Two small ball bearings carry each road wheel of a classroom robot on a fixed M4 bolt. Something must hold their inner rings apart while the bolt is tightened, so that the balls stay free.

Requirements:
- Gap between the facing sides of the inner rings: 25.5 mm.
- Inner ring: 5.2 mm outside diameter. Around it lies a shield, sunk 0.3 mm below the ring's face, out to 7.4 mm; beyond that the outer ring turns.
- Bolt: 4 mm.
- The turning wheel's bore around this part is 7 mm at its narrowest.
- Clamping force: 2,250 N along the axis. The wheel load also bends the clamped stack by up to 1 N m.
- Dry indoor use, 20,000 a year.

A plain tube does this, and what matters is square ends and enough land on a very small ring. I turn it from bright free-cutting steel bar, which needs only drilling, facing and chamfering, and blacken it.

The bore is 4.2 mm, free on the bolt. The outside is 6 mm. That covers the inner ring fully, passes over the sunk shield without touching it, and leaves 0.5 mm to the turning wheel. The section is 14.4 mm², so clamping gives 156 MPa along the tube.

The ends are harder pressed. Chamfers of 0.1 mm leave a land from 4.4 to 5.2 mm, or 6.0 mm², at about 370 MPa. That is close to what drawn bar takes, and bending raises it at one edge, so I expect slight settling after the first tightening. Chamfers of 0.3 mm would halve the land and double the pressure. The length is 25.5 mm.

CAD program (CadQuery, mm):

```python
"""Bearing spacer."""

import cadquery as cq

SHEET = 2
PLATE_X = 44  # inner face
BEARING_W = 3
SPACER_D, SPACER_BORE, SPACER_CHAMFER = 6, 4.2, 0.1
SHIM_T = 0.5
BOLT_X = 82.7
WASHER_T = 1
M4_NUT_H = 3.2
WHEEL_NUT_X = PLATE_X + SHEET + WASHER_T + M4_NUT_H
INNER_BEARING_X = WHEEL_NUT_X + SHIM_T
OUTER_BEARING_X = BOLT_X - SHIM_T - BEARING_W
SPACER_L = OUTER_BEARING_X - INNER_BEARING_X - BEARING_W

spacer = (
    cq.Workplane("XY")
    .circle(SPACER_D / 2)
    .circle(SPACER_BORE / 2)
    .extrude(SPACER_L)
    .edges("%CIRCLE")
    .chamfer(SPACER_CHAMFER)
)

result = spacer
```
